A camera ball tilts between the two cheeks of a yoke. A motor drives one side; this pivot carries the other.

- Datum: outer face of the pivot's cheek on the tilt axis, depth inward, mm.
- Cheek: aluminium, 2.5 thick, 6.5 hole on the axis, M2 threads 6.5 to either side.
- The motor sets the true axis. The cheek's hole may lie up to 0.4 off it, and the pivot must adapt at assembly.
- Bearing in the ball: 684 (4 × 9 × 4), from depth 4.5 to 8.5. It must be free to slide along the axis.
- An arc slot in the cheek begins at radius 10.1; keep clear of it.
- A cover leaves 7 outside the cheek.
- Load: half of a 0.3 kg ball at 3 g, 4.4 N.
- Yearly number: 400.

The load is tiny; the 0.4 mm of misalignment is the real task. So nothing on the pivot locates in the cheek. Its 5 mm neck has 0.75 mm of room all round in the 6.5 mm hole, and the flange's screw holes are 2.9 mm, which lets it shift 0.45 mm round the M2 screws. The bearing pulls it onto the motor's axis, and then the screws are tightened.

The flange is 18 mm across and 1.5 mm thick. Fully shifted it reaches radius 9.45, short of the slot.

The journal is 3.988 mm, a g6 fit, so the bearing slides. The neck's shoulder stops at depth 4, which leaves 0.5 mm before the bearing. The tip is chamfered to find the bore.

One turned piece in stainless 303 does it all: that steel cuts cleanly and needs no coating on a fitted journal.

CAD program (build123d, mm):

```python
"""Pitch pivot."""

import math
from build123d import *

PIVOT_FLANGE, IDLER_SCREWS, PIVOT_FLOAT = 1.5, [(0, -6.5), (0, 6.5)], 0.9  # the pivot finds the motor's axis before it is screwed down
CUT = Mode.SUBTRACT
DOWN = (0, 0, -1)


def tan(degrees):
    return math.tan(math.radians(degrees))


def outline(points, plane=Plane.XY):
    """A sketch through corners (u, v) or (u, v, radius)."""
    if sum(a[0] * b[1] - a[1] * b[0] for a, b in zip(points, [*points[1:], points[0]])) < 0:
        points = points[::-1]
    with BuildSketch(plane) as sketch:
        Polygon(*[p[:2] for p in points], align=None)
        for u, v, r in (p for p in points if len(p) > 2 and p[2]):
            fillet(sketch.vertices().sort_by_distance((u, v, 0))[0], r)
    return sketch.sketch


def turned(profile, mode=Mode.ADD, axis=Axis.Z):
    """Revolves corners (radius, length along the axis)."""
    if axis == Axis.Z:
        revolve(outline(profile, Plane.XZ), axis, mode=mode)
    else:
        revolve(outline([(p[1], p[0], *p[2:]) for p in profile], Plane.XZ), axis, mode=mode)


def boss(d, at, along, length, mode=Mode.ADD, lean=0):
    """A round boss from a point; with lean it narrows on its way."""
    with Locations(Plane(at, z_dir=along)):
        if lean:
            Cone(d / 2, d / 2 - length * tan(lean), length, align=(Align.CENTER, Align.CENTER, Align.MIN), mode=mode)
        else:
            Cylinder(d / 2, length, align=(Align.CENTER, Align.CENTER, Align.MIN), mode=mode)


def hole(d, at, along, depth, lean=0):
    boss(d, at, along, depth, CUT, lean)


def make_round(profile):
    """A solid turned piece, from its corners (radius, length along the axis)."""
    with BuildPart() as piece:
        turned([(0, profile[0][1]), *profile, (0, profile[-1][1])])
    return piece.part


PIVOT_PROFILE = [(1.6, 8.5), (1.994, 8.1), (1.994, 4), (2.5, 4), (2.5, 0), (9, 0), (9, -PIVOT_FLANGE)]  # the bearing floats on its g6 journal

with BuildPart() as pivot:
    add(make_round(PIVOT_PROFILE))
    for y, x in IDLER_SCREWS:
        hole(2 + PIVOT_FLOAT, (x, y, 0), DOWN, PIVOT_FLANGE)

result = pivot.part
```
